Rear half of the case of a three-pole breaker, 480 V, 30 A, with 65 kA available fault current.

Datum, mm: middle pole (x), load end (y), mounting face (z).
- Room: 116 wide. Behind the mounting face lies a 0.8 mm insulating sheet on earthed steel; it parts the steel from the live screws of lugs and load straps. At y 150.3 a shroud begins; its 1.5 thick partitions at x ±19 reach in to y 148.
- Mounting screws M4: x ±19, y 14 and 141.
- Cover: meets at z 64; 3.5 mm tapping screws at x ±19, y 108, reaching down to z 53.
- Poles: x 0, ±38. Lugs 14 × 12 at y 11.5 and 141, on straps whose undersides are at z 24. An M4 screw from behind clamps each, through a sleeve 7 in diameter.
- Load straps' feet: seats at y 18.9; M3 screws at z 7.5, driven from the load end. Each strap carries a bimetal 14 wide, with a braid beside it toward +x.
- Crossbar: 10 diameter, y 47, z 17. It carries the blades in holders up to 10 wide. Trip bar: 5 diameter, y 31, z 64.
- Mechanism: feet at z 22, M3 screws at x ±10.4, y 71 and 77.5.
- Latch spring: 4 diameter, standing at x 0, y 35, z 21.
- Arc chutes: 22 wide, y 102–127; before each, a wall 27.5 × 2.5.
- Test: 2,000 V for a minute.
- 3,000 yearly.

Arcs burn inside this case, so it is compression moulded in BMC, a glass polyester that does not melt.

The rooms open toward the cover, and most parts drop in from the front. The crossbar lies in 10.2 mm slots in the two partitions between the poles. These partitions are 5 mm thick at the split and, with 0.6° of draft, about 6.3 at the floor.

Fault gas pushes the 3.5 mm outer walls apart. Inner ribs brace them, and a lip 1.7 mm wide and 2 high enters the cover, which holds their edges and seals the split. The 65 kA case is still to be tested.

Two pedestals carry the mechanism and stand 11 mm apart, so the middle pole's blade swings between them. Grooves in the line end, 3 mm wide and deep at the split, take the shroud's partitions and lengthen the surface path between phases.

Hollows cored from the back keep thick places from curing unevenly. The 3.2 mm holes for the load straps' screws run across the mould's opening, so they are drilled afterwards.

Each load strap's foot has a square pad to seat on, up to z 12, with its face at y 18.9. The drafted wall alone would seat the foot about 0.1 mm further back and leaning 0.6°, which can shift the tip of its bimetal by some 0.7 mm.

The part in FreeCAD (millimetres):

```python
"""Breaker base. A hole from the load end takes each load strap's screw, and lets a key reach it.
The load end lies at y = 15 here, so each y is 15 more than in the brief."""

import FreeCAD as App
import Part
from FreeCAD import Vector
from math import radians, tan

DRAFT = 0.6
POLE = 38
POLES = (-POLE, 0, POLE)
CASE_HALF = 56.5
CASE_ENDS = (15, 165)
CASE_SPLIT = 64
CASE_WALL = 3
MOUNT_SCREWS = [(s * POLE / 2, y) for y in (29, 156) for s in (-1, 1)]
COVER_SCREWS = [(s * POLE / 2, 123) for s in (-1, 1)]
LUG_Y = (26.5, 156)
LUG_BAY = 12.5
GROOVES, GROOVE_HALF, GROOVE_DEPTH = (-POLE / 2, POLE / 2), 1.5, 3  # they lengthen the creepage path over the line end
CHAMBER, END_WALL, WELL_END = (35.4, 147.1), 2.2, 110.8
PARTITIONS = [(-22, -17), (17, 22)]
WELLS = [(-53, PARTITIONS[0][0]), (PARTITIONS[0][1], PARTITIONS[1][0]), (PARTITIONS[1][1], 53)]
CHUTE_HALF = 11.75
CHUTE_Y = (115, 142.75)
THROAT = 9.6
ARC_GROOVE = (14, 113.4, 117.4)
CORED_Y, CORED_HALF = (128, 149), 3.7                   # the hollows between the arc chambers
LUG_BAYS = [(CASE_ENDS[0] - 4, CHAMBER[0] - END_WALL), (CHAMBER[1] + END_WALL, CASE_ENDS[1] + 4)]
LOAD_GATE, LINE_VENT = (CHAMBER[0] - END_WALL, CHAMBER[0]), (CHAMBER[1] - 2, CHAMBER[1] + END_WALL + 2)
GATE_HALF, LUG_HOLLOWS = 10, [(CASE_ENDS[0] + 4, 31.6), (LUG_BAYS[1][0], CASE_ENDS[1] - 4)]  # under the lugs' decks: y from and to
CASE_LIP = (1.7, 2)
LIP_FROM = 70
WALL_RIBS, WALL_RIB = (76, 95), (9, 4)                  # inside the outer walls: y; depth and thickness
LUG_FLOOR = 24
LUG_DECK = 4
LUG = (14, 12)
LUG_KEY = (4.5, 9)
LIMITER = (4.4, 7, 9.5, 1)
STRAP_T = 2.5
STRAP_SEAT = 33.9
STRAP_SCREW_Z = 7.5
BIMETAL = (14, 2, 61.5)
BIMETAL_Z = 4
LAP, JOGGLE = (16.5, 22), (0.8, 4.5)                    # z from and to, on the load strap; the step and run below it
BIMETAL_BEND = (STRAP_SEAT + JOGGLE[0] + STRAP_T + 2 * BIMETAL[1], BIMETAL_Z + 2 * BIMETAL[1])  # y, z of its centre
FENCE = (7.5, 9.5, 44.5, 14)                            # between braid and bimetal: x from and to, y of its end, top
CROSSBAR_AT = (62, 17)
CROSSBAR_D = 10
PEDESTAL, MECHANISM_FOOT, MECHANISM_DECK = (5.6, 22), (7, 82, 104.5), 5  # inner x and top; inner x, y from and to
MECHANISM_SCREWS = [(s * 10.4, y) for y in (86, 92.5) for s in (-1, 1)]
TRIP_AT = (46, CASE_SPLIT)
TRIP_D = 5
PORT = 3.2
LATCH_SEAT = (0, 50, 21)
LATCH_COIL = (4, 0.4)


def rect(u0, u1, v0, v1, z, r=0):
    """A rectangular wire at height z, with corners of radius r"""
    if not r:
        return Part.makePolygon([Vector(u, v, z) for u, v in ((u0, v0), (u1, v0), (u1, v1), (u0, v1), (u0, v0))])
    centres = ((u1 - r, v0 + r, 270), (u1 - r, v1 - r, 0), (u0 + r, v1 - r, 90), (u0 + r, v0 + r, 180))
    arcs = [Part.makeCircle(r, Vector(u, v, z), Vector(0, 0, 1), t, t + 90) for u, v, t in centres]
    edges = []
    for arc, following in zip(arcs, arcs[1:] + arcs[:1]):
        edges += [arc, Part.makeLine(arc.Vertexes[-1].Point, following.Vertexes[0].Point)]
    return Part.Wire(edges)


def drafted(a, b, u0, u1, v0, v1, r=0):
    """A moulded block or pocket that has these sizes and corners of radius r at z = a, and narrows toward b."""
    d = abs(b - a) * tan(radians(DRAFT))
    foot = rect(u0, u1, v0, v1, a, r)
    end = rect(u0 + d, u1 - d, v0 + d, v1 - d, b, r - d if r else 0)
    return Part.makeLoft([foot, end], True, True)


def cones(a, b, d, centres, draft=DRAFT):
    """Moulded bosses or cored holes, d across at z = a, that narrow toward b."""
    h = abs(b - a)
    return [Part.makeCone(d / 2, d / 2 - h * tan(radians(draft)), h, Vector(x, y, a), Vector(0, 0, 1 if b > a else -1))
            for x, y in centres]


def row(xs, shapes):
    """A pattern of moulded features along x."""
    return [shape.translated(Vector(x, 0, 0)) for x in xs for shape in shapes]


def joined(shapes):
    return shapes[0].multiFuse(shapes[1:]).removeSplitter()


def breaker_rooms(mouth, floor):
    """The rooms that base and cover share, from one half's mouth to its floor"""
    rooms = [drafted(mouth, floor, a, b, CHAMBER[0], WELL_END, r=1.5) for a, b in WELLS]
    rooms += row(POLES, [
        drafted(mouth, floor, -THROAT, THROAT, WELL_END - 2, CHAMBER[1]),
        drafted(mouth, floor, -CHUTE_HALF, CHUTE_HALF, *CHUTE_Y),
        drafted(mouth, floor, -ARC_GROOVE[0], *ARC_GROOVE),
    ])
    for a, b in PARTITIONS:
        rooms.append(Part.makeCylinder((TRIP_D + 0.2) / 2, b - a + 2, Vector(a - 1, *TRIP_AT), Vector(1, 0, 0)))
    return rooms


def lip_blocks():
    """The ground plan of the lip that seals the split and holds the outer walls' edges"""
    wide, high = CASE_LIP
    top = CASE_SPLIT + high
    blocks = [drafted(CASE_SPLIT, top, a - wide, b + wide, LIP_FROM, WELL_END + wide, r=0.5) for a, b in WELLS]
    for s in (-1, 1):
        blocks.append(drafted(CASE_SPLIT, top, *sorted((s * POLE, s * (WELLS[2][1] + wide))), CHAMBER[0] + 2, LIP_FROM + 2))
    blocks += row(POLES, [
        drafted(CASE_SPLIT, top, -LUG_BAY - wide, LUG_BAY + wide, WELL_END, CASE_ENDS[1] - 2),
        drafted(CASE_SPLIT, top, -ARC_GROOVE[0] - wide, ARC_GROOVE[0] + wide, WELL_END, ARC_GROOVE[2] + wide),
    ])
    return blocks


def crossbar_slot(a, b):
    """The crossbar's seat through a partition, from x = a to b"""
    (cy, cz), seat, top = CROSSBAR_AT, CROSSBAR_D / 2 + 0.1, CASE_SPLIT
    low = cz - seat
    points = [(cy - seat - 0.5, top), (cy - seat, low), (cy + seat, low), (cy + seat + 0.5, top), (cy - seat - 0.5, top)]
    slot = Part.Face(Part.makePolygon([Vector(a, y, z) for y, z in points])).extrude(Vector(b - a, 0, 0))
    corners = [e for e in slot.Edges if e.BoundBox.ZMax < low + 0.1 and e.BoundBox.YLength < 0.1]
    return slot.makeFillet(5, corners)


def base_pockets():
    """All that opens toward the cover."""
    top, (_, post, perch) = CASE_SPLIT, LATCH_SEAT
    floor, rim, wall, (deep, thick), (half, high) = CASE_WALL - 1, CASE_SPLIT + CASE_LIP[1], WELLS[2][1], WALL_RIB, LUG_KEY
    rooms = breaker_rooms(rim, CASE_WALL)
    pole = [drafted(rim, LUG_FLOOR, -LUG_BAY, LUG_BAY, *bay, r=1) for bay in LUG_BAYS]
    pole.append(drafted(rim, LUG_FLOOR, -GATE_HALF, GATE_HALF, LOAD_GATE[0] - 2, LOAD_GATE[1] + 2))
    for sill, y in ((LUG_FLOOR - 1, LOAD_GATE[0] - 1), (CASE_WALL, LOAD_GATE[0])):  # the step clears the strap's bend
        pole.append(drafted(rim, sill, -GATE_HALF, GATE_HALF, y, LOAD_GATE[1] + 2))
    pole.append(drafted(rim, LUG_FLOOR, -THROAT, THROAT, *LINE_VENT))
    pole += cones(LUG_FLOOR, LUG_FLOOR - LUG_DECK, LIMITER[1] + 0.2, [(0, y) for y in LUG_Y])
    rooms += row(POLES, pole)

    # the load straps' square pads, the braids' fences, ribs that key the lugs and brace the walls, pedestals, and a post for the latch's spring
    ribs = row(POLES, [Part.makeBox(2 * GATE_HALF, STRAP_SEAT - LOAD_GATE[0], LAP[0] - JOGGLE[1] - floor, Vector(-GATE_HALF, LOAD_GATE[0], floor))])
    ribs += row(POLES, [drafted(floor, FENCE[3], *FENCE[:2], BIMETAL_BEND[0] - 2 * BIMETAL[1], FENCE[2], r=0.8)])
    for s in (-1, 1):
        ribs += row(POLES, [
            drafted(LUG_FLOOR, LUG_FLOOR + high, *sorted((s * (LUG[0] / 2 + 0.1), s * (LUG_BAY + 1))), y - half, y + half)
            for y in LUG_Y
        ])
        for y in WALL_RIBS:
            ribs.append(drafted(floor, top - 2, *sorted((s * (wall - deep), s * (wall + 2))), y - thick / 2, y + thick / 2, r=1))
        ribs.append(drafted(floor, PEDESTAL[1], *sorted((s * PEDESTAL[0], s * POLE / 2)), MECHANISM_FOOT[1] - 1, MECHANISM_FOOT[2] + 1, r=1))
    ribs.append(drafted(floor, perch, -3, 3, post - 2.1, post + 3, r=1))
    ribs += cones(perch, perch + 3, LATCH_COIL[0] - 2 * LATCH_COIL[1] - 0.2, [(0, post)], draft=3)

    openings = row(GROOVES, [drafted(top, CASE_WALL, -GROOVE_HALF, GROOVE_HALF, CASE_ENDS[1] - GROOVE_DEPTH, CASE_ENDS[1] + 2)])
    openings += [crossbar_slot(a - 1, b + 1) for a, b in PARTITIONS]
    openings += cones(top, top - 20, 5, MOUNT_SCREWS)
    openings += cones(top, top - 13, 3, COVER_SCREWS)
    return joined([joined(rooms).cut(joined(ribs))] + openings)


def back_hollows():
    """All that is cored from the back"""
    load, top = CASE_ENDS[0], CASE_SPLIT
    hollows = row(POLES, [drafted(0, LUG_FLOOR - LUG_DECK, -LUG_BAY, LUG_BAY, *hollow, r=1.5) for hollow in LUG_HOLLOWS])
    hollows += row((-POLE / 2, POLE / 2), [
        drafted(0, high, -CORED_HALF, CORED_HALF, *ends, r=1.8)
        for high, ends in ((top - 5, CORED_Y), (top - 5, (load + 3.5, load + 8.5)), (top - 18, (ARC_GROOVE[2] + 1, CORED_Y[0] + 5)))
    ])
    hollows += cones(0, top - 20, 7.5, MOUNT_SCREWS)
    hollows += row([x for x, _ in MECHANISM_SCREWS[:2]], [
        drafted(0, PEDESTAL[1] - MECHANISM_DECK, -3.2, 3.2, MECHANISM_SCREWS[0][1] - 3.2, MECHANISM_FOOT[2] - 2, r=3)
    ])
    hollows += cones(PEDESTAL[1] - MECHANISM_DECK, PEDESTAL[1], 3.3, MECHANISM_SCREWS)
    return joined(hollows)


def base_moulding():
    block = drafted(CASE_SPLIT, 0, -CASE_HALF, CASE_HALF, *CASE_ENDS, r=1.5)
    return joined([block] + lip_blocks()).cut(base_pockets()).cut(back_hollows())


base = base_moulding()
for x in POLES:
    base = base.cut(Part.makeCylinder(PORT / 2, STRAP_SEAT + 1 - CASE_ENDS[0], Vector(x, CASE_ENDS[0], STRAP_SCREW_Z), Vector(0, 1, 0)))

result = base.removeSplitter()
Part.show(result)
```
